Please design the hood that shields the cable clamp on a welding robot's lower arm from spatter and knocks. It should look like part of the arm, which is a painted casting with rounded flanks.

Datum: the middle of the machined clamp face, with z along the arm. The arm is about 124 mm wide here. A steel clamp strap stands on the face, 112 mm across its feet and 30 mm along z, with a flat top 40 mm up. The top has two M3 threads, 19 mm either side of the middle, and these are the only fixing points. A 30 mm conduit runs along z through the clamp, its centre 18.5 mm up and 13 mm toward the arm's front. Below the clamp it leans further to the front (with the arm nearly upright, its centre is 28 mm from the middle and 23 mm up at 93 mm below the datum), and it flexes with every move, so both ends must stay open for it. There is no load beyond accidental bumps. 400 a year.

The hood is a shallow tapered shell that should match a cast arm, so I sand-cast it in A356 and paint it. At 400 a year a pattern is enough. Above a skirt 38 mm deep, the sides slope in from 144 mm wide to 84 mm at the crown.

It is 172 mm long and stands 45 mm above the clamp face. The skirt reaches 26 mm below that face, so it laps over the arm's flanks and hides the strap's feet. Walls are about 4 mm. With upright walls the skirt's pattern would tear the sand, so the skirt flares by 1.5° toward its edge, inside and out. This adds 1 mm a side and makes the hood 146 mm wide there.

Over the strap a pad inside the crown is milled flat, leaving 5 mm of wall. Two 3.4 mm holes there take the M3 screws. The skirt's edge is milled in the same direction.

Both ends are cut open: wide at the bottom, where they straddle the arm, and narrower above for the conduit. That upper throat is set off toward the front, because the conduit runs there. Even so, at the lower end the conduit passes only about 3 mm from the throat's front edge, and a square edge would chafe it as it flexes. So both throats are rounded to 1.5 mm on their outer edge, which a conduit that bends away from its clamp meets first. Their inner edges are filed to the same round when the flash comes off, before the hood is painted.

CAD program (CadQuery, mm):

```python
"""Conduit cover, in the arm's coordinates: the middle of the clamp face is at (-16, -218, 355), the hood rises from it toward -Y, and +X is the arm's front."""

import math
import cadquery as cq

STOCK = 3  # machining stock on castings
CLEAR = {3: 3.4, 4: 4.5, 5: 5.5, 6: 6.6, 8: 9, 10: 11, 12: 13.5}  # ISO 273, medium
ARM_MIDDLE_X, SADDLE_Z, SADDLE_Y = -16, 355, -218
SADDLE_T = 3
SADDLE_HEIGHT = 37
COVER_SCREW_STEP, COVER_WALL, COVER_CREASES = 38, 5, (312, 398)
COVER_KNEE_Y, SKIRT_DRAFT = -230, 1.5  # where the skirt begins, and the degrees by which it flares to leave the sand
THROAT_ROUND = [(-0.2, 2.25), (0.2, 0.75), (0.75, 0.2), (3, -0.4)]  # depth under the end's outer face, and widening: a radius of 1.5 in three flats


def tan(degrees):
    return math.tan(math.radians(degrees))


def corners(points):
    """For each corner (u, v) or (u, v, radius) of an outline: where its round begins, its middle, and where it ends."""
    out = []
    for k, point in enumerate(points):
        here, radius = cq.Vector(*point[:2]), point[2] if len(point) > 2 else 0
        back, on = ((cq.Vector(*points[(k + step) % len(points)][:2]) - here).normalized() for step in (-1, 1))
        half = back.getAngle(on) / 2
        reach = radius / math.tan(half)
        middle = here + (back + on).normalized() * (radius / math.sin(half) - radius) if radius else here
        out.append((here + back * reach, middle, here + on * reach))
    return out


def inset(points, by):
    """An anticlockwise outline, moved inward."""
    out = []
    for k, point in enumerate(points):
        here, radius = cq.Vector(*point[:2]), point[2] if len(point) > 2 else 0
        come = (here - cq.Vector(*points[k - 1][:2])).normalized()
        go = (cq.Vector(*points[(k + 1) % len(points)][:2]) - here).normalized()
        moved = here + cq.Vector(-come.y - go.y, come.x + go.x) * (by / (1 + come.dot(go)))
        out.append((moved.x, moved.y, radius and max(radius - by * math.copysign(1, come.cross(go).z), 2)))
    return out


def sketch(points, place):
    """The wire of an outline; place(u, v) lays it into space."""
    rounds, edges = [[place(p.x, p.y) for p in corner] for corner in corners(points)], []
    for (start, middle, end), following in zip(rounds, rounds[1:] + rounds[:1]):
        if (end - start).Length > 1e-6:
            edges.append(cq.Edge.makeThreePointArc(start, middle, end))
        if (following[0] - end).Length > 1e-6:
            edges.append(cq.Edge.makeLine(end, following[0]))
    return cq.Wire.assembleEdges(edges)


OPEN = 500  # a cut is open this far toward the spindle

SADDLE_TOP_Y = SADDLE_Y - SADDLE_HEIGHT - SADDLE_T
CONDUIT_COVER_Y = SADDLE_TOP_Y - COVER_WALL
COVER_POINTS = [(ARM_MIDDLE_X + side * COVER_SCREW_STEP / 2, SADDLE_Z) for side in (-1, 1)]


def faceted(half, low, high, drawn_in, radius):
    """Its sides break toward the four corners."""
    side = [(half - drawn_in, low, radius), (half, COVER_CREASES[0], radius), (half, COVER_CREASES[1], radius), (half - drawn_in, high, radius)]
    return [(ARM_MIDDLE_X + x, z, r) for x, z, r in side] + [(ARM_MIDDLE_X - x, z, r) for x, z, r in side[::-1]]


def hood(wall, rim):
    half, low, high, top = 72, 266, 438, CONDUIT_COVER_Y + wall
    base = inset(faceted(half, low, high, 2, 6), wall)
    knee = COVER_KNEE_Y + wall / 2
    sections = [
        (rim, inset(base, (knee - rim) * tan(SKIRT_DRAFT))),
        (knee, base),
        (top, inset(faceted(half - 30, low + 26, high - 18, 6, 6), wall / 3)),
    ]
    return cq.Solid.makeLoft([sketch(points, lambda x, z: cq.Vector(x, y, z)) for y, points in sections], True)


cover = cq.Workplane(obj=hood(0, -192 + STOCK)).cut(cq.Workplane(obj=hood(COVER_WALL - 1, -180)))

saddle_pad = (
    cq.Workplane("XZ", origin=(ARM_MIDDLE_X, SADDLE_TOP_Y - 2, SADDLE_Z))
    .rect(56, 34)
    .extrude(-4)
    .edges("|Y")
    .fillet(4)
)
cover = cover.union(saddle_pad)

wide = 67 + 56 * tan(SKIRT_DRAFT)  # the openings flare with the skirt
arch = [(-wide, -170), (-67, -226, 8), (-38, -226, 6), (-30, SADDLE_TOP_Y + 0.5, 10), (38, SADDLE_TOP_Y + 0.5, 8), (48, -226, 6), (67, -226, 8), (wide, -170)]
arch = [(ARM_MIDDLE_X + x, *rest) for x, *rest in arch]
for start, end in ((250, 310), (400, 450)):
    profile = sketch(arch, lambda x, y: cq.Vector(x, y, start))
    opening = cq.Solid.extrudeLinear(profile, [], cq.Vector(0, 0, end - start))
    cover = cover.cut(cq.Workplane(obj=opening))

# the throats' outer edges are rounded for the conduit; the inner ones are filed to match
throat = [arch[2][:2], arch[3], arch[4], arch[5][:2]]
for foot, crown in ((266, 292), (438, 420)):  # z of each sloping end, at the knee and at the crown
    lean, inward = (crown - foot) / (COVER_KNEE_Y - CONDUIT_COVER_Y), math.copysign(1, crown - foot)
    sections = [
        sketch(inset(throat, -more), lambda x, y: cq.Vector(x, y, foot + lean * (COVER_KNEE_Y - y) + inward * deep))
        for deep, more in THROAT_ROUND
    ]
    cover = cover.cut(cq.Workplane(obj=cq.Solid.makeLoft(sections, True)))

# skirt edges
cover = cover.cut(cq.Workplane("XZ", origin=(-15, -192, 350)).rect(170, 200).extrude(-OPEN))

# saddle face
saddle_face = (
    cq.Workplane("XZ", origin=(ARM_MIDDLE_X, SADDLE_TOP_Y, SADDLE_Z))
    .rect(66, 42)
    .extrude(-OPEN)
    .edges("|Y")
    .fillet(6)
)
cover = cover.cut(saddle_face)

# fixing screws
cover = (
    cover.copyWorkplane(cq.Workplane("XZ", origin=(0, CONDUIT_COVER_Y, 0)))
    .pushPoints(COVER_POINTS)
    .hole(CLEAR[3], COVER_WALL + 1)
)

result = cover
```
